- Wheel with its own shaft, inside a robot's wrist. It passes the drive of the tool flange on to a mitre gear at the wrist centre.
- From the shaft's inner end:
  - mitre gear, bore 15 mm, 5 mm keyway, −0.5 to 16 mm; it must slide on by hand and be clamped from the end
  - shim 15 × 25 × 0.5, at 16 mm, peeled to set the mitre gear's play
  - two ball bearings 20 × 42 × 12, at 16.5 and 41 mm
  - pinion, module 2, 30 teeth, face 54 to 68 mm, centre distance 110 mm
- The bearings sit in a trunnion held by seven M6 screws on an 86 mm circle. The wheel covers them, yet they are fitted with the wheel in place. Their heads are 10 mm across.
- 24 N m peak, about 760 rpm, 0.04 mm play, oil.
- Needed: 1,800 a year.

The trunnion's screws decide the disc. Eight holes of 16 mm on the same 86 mm circle let each screw and its key pass through the wheel, which is turned until they line up.

With 30 teeth on the pinion, 110 mm between centres gives 80 teeth. The tooth force is only 24 / 0.08 = 300 N, so a 12 mm rim is ample, and the pinion is wider by 1 mm at each side.

Wheel and shaft are one piece. The shaft is ground to 20.012 mm for both bearings, behind a 26 mm shoulder. Its end is 14.988 mm, so the mitre gear slides on. A 5 × 5 × 14 key drives it, with about 180 MPa on its side at peak, and an M5 thread in the end takes the clamping screw.

The piece is turned and hobbed from 16MnCr5 and case-hardened. Journals and flanks are ground.

CAD program (build123d, mm):

```python
"""Cheek wheel 6, along z from the wrist centre: the shaft's inner end lies at z = 19."""

import math
from collections import namedtuple
from build123d import *

X = Vector(1, 0, 0)
Z = Vector(0, 0, 1)
ORIGIN = (0, 0, 0)
FOREARM_L = 960  # longer than the piece, for cuts that go right through
SNUG = 0.012  # on a journal that takes a bearing
LEAD = 0.5
STOCK = 3
PITCH = {3: 0.5, 4: 0.7, 5: 0.8, 6: 1, 8: 1.25, 10: 1.5, 12: 1.75, 16: 2}
CARBIDE_POINT = 140


def facing(spot, way):
    """The plane through spot that looks along way."""
    first = Z if abs(way.X) > 0.5 else X
    return Plane(spot, x_dir=first - way * first.dot(way), z_dir=way)


def at(spot, way=Z, spin=0):
    return facing(spot, way).location * Rot(0, 0, spin)


def polar(radius, angle):
    return radius * math.cos(math.radians(angle)), radius * math.sin(math.radians(angle))


def ring(centre, way, circle, count, start=0):
    return [facing(centre, way).from_local_coords(polar(circle / 2, start + 360 * k / count)) for k in range(count)]


def oblong(u0, u1, v0, v1, r=0):
    return [(u0, v0, r), (u1, v0, r), (u1, v1, r), (u0, v1, r)]


def corners(points):
    """Each corner (u, v, radius) as the points that draw it: one if sharp, two for a chamfer (radius under 0), three for an arc."""
    drawn = []
    for before, here, after in zip(points[-1:] + points[:-1], points, points[1:] + points[:1]):
        p, r = Vector(here[:2]), here[2] if len(here) > 2 else 0
        a, b = (Vector(before[:2]) - p).normalized(), (Vector(after[:2]) - p).normalized()
        half = math.acos(max(-1, min(1, a.dot(b)))) / 2
        if r > 0:
            drawn.append([p + a * (r / math.tan(half)), p + (a + b).normalized() * (r / math.sin(half) - r), p + b * (r / math.tan(half))])
        else:
            drawn.append([p - a * r, p - b * r] if r else [p])
    return drawn


def outline(points, plane=Plane.XY):
    if sum(p[0] * q[1] - q[0] * p[1] for p, q in zip(points, points[1:] + points[:1])) < 0:
        points = points[::-1]
    drawn = corners(points)
    with BuildSketch(plane) as sketch:
        with BuildLine():
            for corner, following in zip(drawn, drawn[1:] + drawn[:1]):
                if len(corner) > 1:
                    (ThreePointArc if len(corner) == 3 else Line)(*corner)
                Line(corner[-1], following[0])
        make_face()
    return sketch.sketch


def half_section(profile, centre=ORIGIN, way=Z):
    radial = facing(centre, way).x_dir
    return outline([(p[0] / 2, *p[1:]) for p in profile], Plane(centre, x_dir=radial, z_dir=radial.cross(way)))


def turn(profile, centre=ORIGIN, way=Z, mode=Mode.ADD):
    """Revolves a profile of (diameter, place along the axis, corner)."""
    revolve(half_section(profile, centre, way), Axis(centre, way), mode=mode)


def sleeve(bore, d, z0, z1, edge=0):
    return [(bore, z0, -edge if bore else 0), (d, z0, -edge), (d, z1, -edge), (bore, z1, -edge if bore else 0)]


def stepped(start, outside, inside=(), lead=LEAD):
    """The profile of a turned piece from its steps (diameter, where it ends), with a lead-in on every edge that stands out."""

    def line(steps, sign):
        points, z = [], start
        for k, (d, end) in enumerate(steps):
            proud = [j not in range(len(steps)) or sign * (d - steps[j][0]) > 3 * LEAD for j in (k - 1, k + 1)]
            points += [(d, z, -lead * proud[0]), (d, end, -lead * proud[1])]
            z = end
        return points

    return line(outside, 1) + (line(inside, -1) if inside else [(0, start), (0, outside[-1][1])])[::-1]


Cut = namedtuple("Cut", "kind way spots d depth inner pitch point", defaults=(0, 0, 0, CARBIDE_POINT))


def slotted(way, ends, width, depth):
    return Cut("slot", way, ends, width, depth)


def drilled(way, spots, d, depth, point=CARBIDE_POINT):
    return Cut("drill", way, spots, d, depth, point=point)


def tapped(way, spots, m, depth, pitch=0, inner=0):
    return Cut("tap", way, spots, m, depth, inner, pitch or PITCH[m])


def pilot_hole(cut):
    """Diameter and depth of what is drilled for a hole."""
    return {"drill": (cut.d, cut.depth), "ream": (cut.d - 0.2, cut.depth + 1), "tap": (cut.d - cut.pitch, cut.depth + 2 * cut.pitch)}[cut.kind]


def cutter(cut):
    """What one round feature takes away."""
    d, depth, over = cut.d, cut.depth, 1
    if cut.kind in ("face", "spot"):
        profile = sleeve(cut.inner, d, 0, depth)
    elif cut.kind == "spigot":
        profile = [(d - 2 * (LEAD + over), over), (d, -LEAD), (d, -depth), (d + 12 * STOCK, -depth), (d + 12 * STOCK, over)]
    elif cut.kind == "seat":
        profile = [(0, 0), (d + 2 * LEAD, 0), (d, -LEAD), (d, -depth), (0, -depth)]
    elif cut.kind == "sink":
        profile = sleeve(0, d, -depth, 0)
    else:
        core, deep = pilot_hole(cut)
        point = 0 if cut.inner else core / 2 * math.tan(math.radians(90 - cut.point / 2))
        below = [(core, -depth), (core, -deep)] if core < d else []
        profile = [(0, over), (d, over), (d, -depth), *below, (0, -deep - point)]
    with BuildPart() as tool:
        turn(profile)
    return tool.part


def stadium(a, b, way, width):
    plane = Plane((a + b) / 2, x_dir=b - a, z_dir=way)
    with BuildSketch(plane) as sketch:
        SlotCenterToCenter((b - a).length, width)
    return sketch.sketch


def machine(cuts):
    """Takes the machined features out of the part that is being built."""
    for cut in cuts:
        spots = [Vector(spot) for spot in cut.spots]
        if cut.kind in ("plane", "back"):
            plane, behind = facing(spots[0], cut.way), cut.kind == "back"
            flat = [plane.to_local_coords(spot) for spot in spots]
            us, vs, r = [p.X for p in flat], [p.Y for p in flat], cut.d / 2
            extrude(outline(oblong(min(us) - r, max(us) + r, min(vs) - r, max(vs) + r, r * behind), plane), cut.depth, dir=-cut.way if behind else cut.way, mode=Mode.SUBTRACT)
        elif cut.kind in ("slot", "close slot"):
            extrude(stadium(*spots, cut.way, cut.d), cut.depth, dir=-cut.way, mode=Mode.SUBTRACT)
        else:
            tool = cutter(cut)
            with Locations(*[at(spot, cut.way) for spot in spots]):
                add(tool, mode=Mode.SUBTRACT)


Gear = namedtuple("Gear", "module teeth shift")
LEFT_WHEEL = Gear(2, 80, 0)
PRESSURE_ANGLE = 20
ROOT_ROUND = 0.3  # the depth of a mitre gap's round floor, in modules
BACKLASH = 0.02  # off each tooth, as set
Key = namedtuple("Key", "width height length sunk")  # DIN 6885 A
KEY_5 = Key(5, 5, 14, 3)


def pitch_d(gear):
    return gear.module * gear.teeth


def tip_d(gear):
    return gear.module * (gear.teeth + 2 + 2 * gear.shift)


def flank(gear, addendum=1.0, dedendum=1.25, thinned=BACKLASH):
    """(radius, half the tooth's angle) up an involute flank, from the root."""
    m, z, alpha = gear.module, gear.teeth, math.radians(PRESSURE_ANGLE)
    base, root, tip = m * z / 2 * math.cos(alpha), m * (z / 2 + gear.shift - dedendum), m * (z / 2 + gear.shift + addendum)
    half = (math.pi / 2 + 2 * gear.shift * math.tan(alpha) - thinned / m) / z + math.tan(alpha) - alpha
    radii = [root + (tip - root) * k / 5 for k in range(6)]
    rolls = [math.acos(min(1, base / r)) for r in radii]
    return [(r, math.degrees(half - math.tan(a) + a)) for r, a in zip(radii, rolls)]


def toothed(gear, thinned):
    step, edges = 360 / gear.teeth, []
    for k in range(gear.teeth):
        rising, falling = [[polar(r, k * step + s * angle) for r, angle in flank(gear, 1.1, thinned=thinned)] for s in (-1, 1)]
        root, angle = flank(gear, thinned=thinned)[0]
        edges += [Edge.make_spline(rising), Edge.make_line(rising[-1], falling[-1]), Edge.make_spline(falling[::-1]), Edge.make_line(falling[0], polar(root, (k + 1) * step - angle))]
    return Wire(edges)


def cut_teeth(gear, z0, z1):
    gaps = Face(Wire.make_circle(tip_d(gear) / 2 + gear.module), [toothed(gear, BACKLASH)])
    extrude(Pos(0, 0, z0 - LEAD) * gaps, z1 - z0 + 2 * LEAD, dir=Z, mode=Mode.SUBTRACT, clean=False)


def cone_length(gear):
    return pitch_d(gear) / math.sqrt(2)


def mitre_gap(gear):
    """One flank of a mitre gear's gap on the back cone: (half its width, height over the pitch cone)."""
    spur = Gear(gear.module, gear.teeth * math.sqrt(2), 0)
    wall = [(w, h - cone_length(gear)) for h, w in (polar(r, 180 / spur.teeth - angle) for r, angle in flank(spur, 1.2, 1.25 - ROOT_ROUND))]
    return [(wall[0][0] * u, wall[0][1] + ROOT_ROUND * gear.module * v) for u, v in (polar(1, angle) for angle in (-75, -50, -25))] + wall


def cut_mitre_teeth(gear):
    ray, sections = (X + Z).normalized(), []
    for share in (0.6, 1.1):
        left, right = [[(h * share, s * w * share) for w, h in mitre_gap(gear)] for s in (1, -1)]
        with BuildSketch(Plane(ray * cone_length(gear) * share, x_dir=X - Z, z_dir=ray)) as section:
            with BuildLine():
                Spline(*left[::-1], *right)
                Line(left[-1], right[-1])
            make_face()
        sections.append(section.sketch)
    gap = loft(sections, ruled=True, mode=Mode.PRIVATE)
    with PolarLocations(0, gear.teeth, 180 / gear.teeth):
        add(gap, mode=Mode.SUBTRACT)


def keyseat(key, d, z):
    reach = (key.length - key.width) / 2
    return slotted(X, [(d / 2 + LEAD, 0, z - reach), (d / 2 + LEAD, 0, z + reach)], key.width, key.sunk + LEAD)


def keyway_top(key, d):
    return d / 2 + key.height - key.sunk + 0.3


Round = namedtuple("Round", "profile teeth mitre keyway cuts spline", defaults=(None, None, None, (), None))


def blank(piece):
    """Its profile; the rim that takes spur teeth keeps its edges."""
    return [p[:2] if piece.teeth and p[0] == tip_d(piece.teeth[0]) else p for p in piece.profile]


Size = namedtuple("Size", "bore d width")
B6004 = Size(20, 42, 12)
SMALL_SHIM = Size(15, 25, 0.5)
THIN = 15
WHEEL_Y = 74
SMALL_FRONT = 18.5
SMALL_END = 35
TRUNNION_CIRCLE = 86
SMALL_SEAT = SMALL_END + SMALL_SHIM.width
SMALL_KEY = 27
WHEEL_6_TOP = WHEEL_Y + 12
WHEEL_6 = Round(stepped(SMALL_FRONT + LEAD, [(THIN - SNUG, SMALL_SEAT), (B6004.bore + SNUG, WHEEL_Y - 2), (26, WHEEL_Y), (tip_d(LEFT_WHEEL), WHEEL_6_TOP)]), (LEFT_WHEEL, WHEEL_Y, WHEEL_6_TOP),
                cuts=[drilled(Z, ring(Z * WHEEL_6_TOP, Z, TRUNNION_CIRCLE, 8, -9), 16, WHEEL_6_TOP - WHEEL_Y + 1), tapped(-Z, [Z * (SMALL_FRONT + LEAD)], 5, 10), keyseat(KEY_5, THIN, SMALL_KEY)])
piece = WHEEL_6

with BuildPart() as part:
    turn(blank(piece))
    machine(piece.cuts)
    if piece.keyway:
        key, bore = piece.keyway
        extrude(outline(oblong(0, keyway_top(key, bore), -key.width / 2, key.width / 2)), FOREARM_L, both=True, mode=Mode.SUBTRACT)
    if piece.teeth:
        cut_teeth(*piece.teeth)
    if piece.mitre:
        cut_mitre_teeth(piece.mitre)
    if piece.spline:
        extrude(Face(toothed(piece.spline, 0)), FOREARM_L, dir=Z, mode=Mode.SUBTRACT, clean=False)

result = part.part
```
